Photocells beside a pallet conveyor need a holder that shields them from knocks and joins them to an upright 12 mm rod. With the rod's axis as origin, x toward the beam and z from the top of the box below, the rod ends at z 70. The cell fills x 9 to 50, y -2 to 23 and z 36 to 120, and has M4 threads in its outer side at x 16, z 44 and x 34, z 106. Its lead leaves downward at x 34, y 10, and its lens looks along x. It weighs 100 g; hands and passing loads may push it with 200 N. Keep at least 5 mm above the box. Six a vehicle make 240 a year.

The cell needs cover at its back and both sides, with the front, top and bottom open for lens, fitting and lead. A U channel does this in one piece: 3 mm S235, 52 mm wide, 52 deep and 108 high.

The rod stands inside against the channel's back and is welded along it for 60 mm, so a push on the cell goes straight into the rod. The sides stop at x 43, 7 mm short of the lens, and stay out of the beam. Two 4.5 mm holes in one side take the cell's screws; the other side is plain. The channel starts 10 mm above the box.

It is laser-cut and bent twice. The first leg stands in the way of the second bend, which needs a gooseneck punch. Tumbling takes off the sharp edges before welding and coating.

The part in build123d (millimetres):

```python
"""Sensor hood. Here z runs from its lower edge, which lies 10 above the top of the box."""

import math
from build123d import *

Y = Vector(0, 1, 0)
Z = Vector(0, 0, 1)
CLEAR = {3: 3.4, 4: 4.5, 5: 5.5, 6: 6.6, 8: 9, 10: 11, 12: 13.5, 16: 17.5}  # ISO 273 medium
CELL_ROD_D = 12
CELL_HOOD_H = 108
BRACKET_SHEET = 3
CELL_HOLES = [(16, 34), (34, 96)]
CELL_HOOD_W = 52
CELL_HOOD_L = 43


def rounded_path(corners, close=False):
    """Straights through the corners (x, y) or (x, y, radius), as a wire."""
    points = [Vector(c[0], c[1]) for c in corners]
    edges, ends = [], []
    for k, (corner, p) in enumerate(zip(corners, points)):
        if len(corner) < 3 or not corner[2]:
            ends.append((p, p, None))
            continue
        back, ahead = (points[k - 1] - p).normalized(), (points[(k + 1) % len(points)] - p).normalized()
        half, radius = math.acos(back.dot(ahead)) / 2, corner[2]
        a, b = p + back * (radius / math.tan(half)), p + ahead * (radius / math.tan(half))
        ends.append((a, b, Edge.make_three_point_arc(a, p + (back + ahead).normalized() * (radius / math.sin(half) - radius), b)))
    for k, (_, b, arc) in enumerate(ends):
        edges += [arc] if arc else []
        following = ends[(k + 1) % len(ends)][0]
        if (close or k + 1 < len(ends)) and (following - b).length > 1e-6:
            edges.append(Edge.make_line(b, following))
    return Wire(edges)


class Contour(BaseSketchObject):
    """A polygon whose corners may be rounded."""

    def __init__(self, corners, mode=Mode.ADD):
        face = Face(rounded_path(corners, close=True))
        super().__init__(face if face.normal_at().Z > 0 else -face, mode=mode)


def beside(corners, distance):
    """The same line of corners moved to its left, with the radii to suit."""
    points, out = [Vector(c[0], c[1]) for c in corners], []
    for k, (corner, p) in enumerate(zip(corners, points)):
        a = (p - points[k - 1] if k else points[1] - p).normalized()
        b = (points[k + 1] - p).normalized() if k + 1 < len(points) else a
        q = p + Z.cross(a + b) * (distance / (1 + a.dot(b)))
        out.append((q.X, q.Y, corner[2] - math.copysign(1, a.cross(b).Z) * distance) if len(corner) > 2 else (q.X, q.Y))
    return out


def Folded(corners, thickness):
    """The section of a bent sheet: one face runs through the corners, and the metal lies to their left."""
    return Contour([*corners, *beside(corners, thickness)[::-1]])


def facing(point, way):
    """The place at a point whose z axis looks that way."""
    return Plane(origin=point, z_dir=way).location


def rods(d, length, way, points, mode=Mode.ADD):
    with Locations(*(facing(p, way) for p in points)):
        Cylinder(d / 2, length, align=(Align.CENTER, Align.CENTER, Align.MIN), mode=mode)


def holes(d, way, points, reach=30):
    """Holes through all that lies within reach of the points."""
    rods(d, 2 * reach, way, [Vector(p) - Vector(way) * reach for p in points], Mode.SUBTRACT)


back, w, t = -CELL_ROD_D / 2 - BRACKET_SHEET, CELL_HOOD_W / 2, BRACKET_SHEET
with BuildPart() as part:
    with BuildSketch():
        Folded([(CELL_HOOD_L, w), (back, w, 2 * t), (back, -w, 2 * t), (CELL_HOOD_L, -w)], t)
    extrude(amount=CELL_HOOD_H)
    holes(CLEAR[4], Y, [(x, w, z) for x, z in CELL_HOLES], 10)

result = part.part
```
